This plate joins the two right-hand stays of an aluminium bicycle frame and holds the drive side of the rear axle.

Take the axle's centre as datum, x forward, y up, z outward from the hub's end face. The chainstay (22 mm tube) ends 30 mm from the axle, 8° below forward. The seatstay (16 mm) ends at x 10, y 38.5 and rises at 47°. Both tube axes lie at z 4.5, and the tube ends may be slotted.

The axle stub is 10 mm. The wheel must drop out downward, past a serrated hub nut. A replaceable derailleur hanger, 4 mm thick here, lies on the outside with its outer face at z 8.5. It has its own 10.2 mm slot for the axle, and below y -14.3 it thickens inward to z 1. Its front edge is at x 13 and its top at y 29, with a 7 mm corner between them. An M4 screw at x 4, y 19.5 holds it, and it must not turn.

The chain pulls this end of the axle forward with up to 2,700 N. Quantity: 20,000 a year.

It is welded to aluminium stays, so I forge it flat in 6061, 6 mm thick, with 5° of draft from a parting line at mid-thickness.

Two tongues, each 16 mm long, enter the slotted stays. At their tips they are about 1 mm wider than the tubes, which leaves an edge for the weld. The seatstay tongue's upper edge slants inward, and at the tube's end it lies about 1 mm below the tube's surface, so the weld must fill the slot there.

The axle slot is 10.2 mm wide and opens downward. The rider's weight then seats the axle against the closed end, and the chain pulls across the slot and not out of it. A ramp on the inner face at the mouth leads the hub nut in.

The hanger's outer face must be at 8.5 mm, so its 4 mm plate needs a seat at 4.5 mm. A 1.5 mm recess gives that. The recess follows the hanger's front and top edges with 0.2 mm of play, so its front wall stops the hanger from turning forward, the way the chain pulls it, and the M4 screw only holds it in place. Backward, the hanger's thicker part, 0.3 mm below the plate's bottom edge, meets that edge only after about 1.4°, but with the wheel in, the axle in the hanger's own slot stops it sooner. At 2,700 N the thinned plate bears 2,700/(10 x 4.5) = 60 MPa.

CAD program (CadQuery, mm):

```python
"""Right dropout. The origin is on the axle at mid-thickness, 3 mm outward from the hub's end face."""

from math import acos, atan2, cos, degrees, radians, sin, tan
import cadquery as cq

REAR_X = -435
BRACKET_DROP = 62
STAY_SLOT = 16
CHAINSTAY_END, SEATSTAY_END, SEATSTAY_SLOPE = 30, (10, 38.5), 47
DROPOUT_T = 6
HANGER_RECESS = 1.5
HANGER_SCREW = (4, 19.5)
HANGER_FRONT = 13
HANGER_TOP = 29
HANGER_CORNER = 7
DRAFT = 5
REAR_AXLE_D = 10


def polar(r, angle):
    return r * cos(radians(angle)), r * sin(radians(angle))


CHAINSTAY_SLOPE = degrees(atan2(-BRACKET_DROP, -REAR_X))


def corner_arcs(corners):
    """For each corner (x, y, radius): where its arc begins, its middle, and where it ends."""
    points = [cq.Vector(c[0], c[1]) for c in corners]
    for i, (p, corner) in enumerate(zip(points, corners)):
        a, b = (points[i - 1] - p).normalized(), (points[(i + 1) % len(points)] - p).normalized()
        half, r = acos(a.dot(b)) / 2, corner[2] if len(corner) > 2 else 0
        yield p + a * (r / tan(half)), p + (a + b).normalized() * (r / sin(half) - r), p + b * (r / tan(half))


def outline(corners, z=0):
    """A closed wire at height z with straight sides and rounded corners."""
    wire = cq.Workplane("XY", origin=(0, 0, z))
    for i, (begin, middle, end) in enumerate(corner_arcs(corners)):
        wire = wire.lineTo(begin.x, begin.y) if i else wire.moveTo(begin.x, begin.y)
        if (end - begin).Length > 1e-6:
            wire = wire.threePointArc((middle.x, middle.y), (end.x, end.y))
    return wire.close()


def slab(corners, z0, z1, taper=0):
    """Extrudes an outline from z0 to z1."""
    return outline(corners, z0).extrude(z1 - z0, taper=taper)


def tang(start, slope, half, length):
    """The two corners of a dropout's tongue."""
    c, n = cos(radians(slope)), sin(radians(slope))
    return [(start[0] + length * c - s * half * n, start[1] + length * n + s * half * c, 2) for s in (-1, 1)]


def axle_slot(d):
    return [(s * (d + 0.2) / 2, v, r) for s, v, r in ((-1, -25, 0), (-1, (d + 0.2) / 2, d / 2 + 0.05), (1, (d + 0.2) / 2, d / 2 + 0.05), (1, -25, 0))]


def lead_in(tip, face):
    """The slope that lets the hub's nut in, on the inner face of the dropout."""
    return (
        cq.Workplane("YZ")
        .polyline([(tip - 1, face), (tip + 4, face), (tip - 1, face + 1.6)])
        .close()
        .extrude(15, both=True)
    )


DROPOUT = [
    (-13, -14, 4),
    (14, -14, 4),
    *tang(polar(CHAINSTAY_END, CHAINSTAY_SLOPE), CHAINSTAY_SLOPE, 11.5, STAY_SLOT),
    (14, 12, 9),
    *tang(SEATSTAY_END, SEATSTAY_SLOPE, 8.6, STAY_SLOT),
    (-5, 30, 10),
    (-13, 6, 8),
]
RECESS = [(-25, -20), (HANGER_FRONT + 0.2, -20), (HANGER_FRONT + 0.2, HANGER_TOP + 0.2, HANGER_CORNER), (-25, HANGER_TOP + 0.2)]


def dropout_forging():
    half = slab(DROPOUT, 0, DROPOUT_T / 2, taper=DRAFT)
    return half.union(half.mirror("XY")).cut(lead_in(DROPOUT[0][1], -DROPOUT_T / 2))


hanger_screw = (
    cq.Workplane("XY", origin=(0, 0, -DROPOUT_T))
    .moveTo(*HANGER_SCREW)
    .circle(4 / 2)
    .extrude(2 * DROPOUT_T)
)

result = (
    dropout_forging()
    .cut(slab(axle_slot(REAR_AXLE_D), -DROPOUT_T, DROPOUT_T))
    .cut(slab(RECESS, DROPOUT_T / 2 - HANGER_RECESS, DROPOUT_T))
    .cut(hanger_screw)
)
```
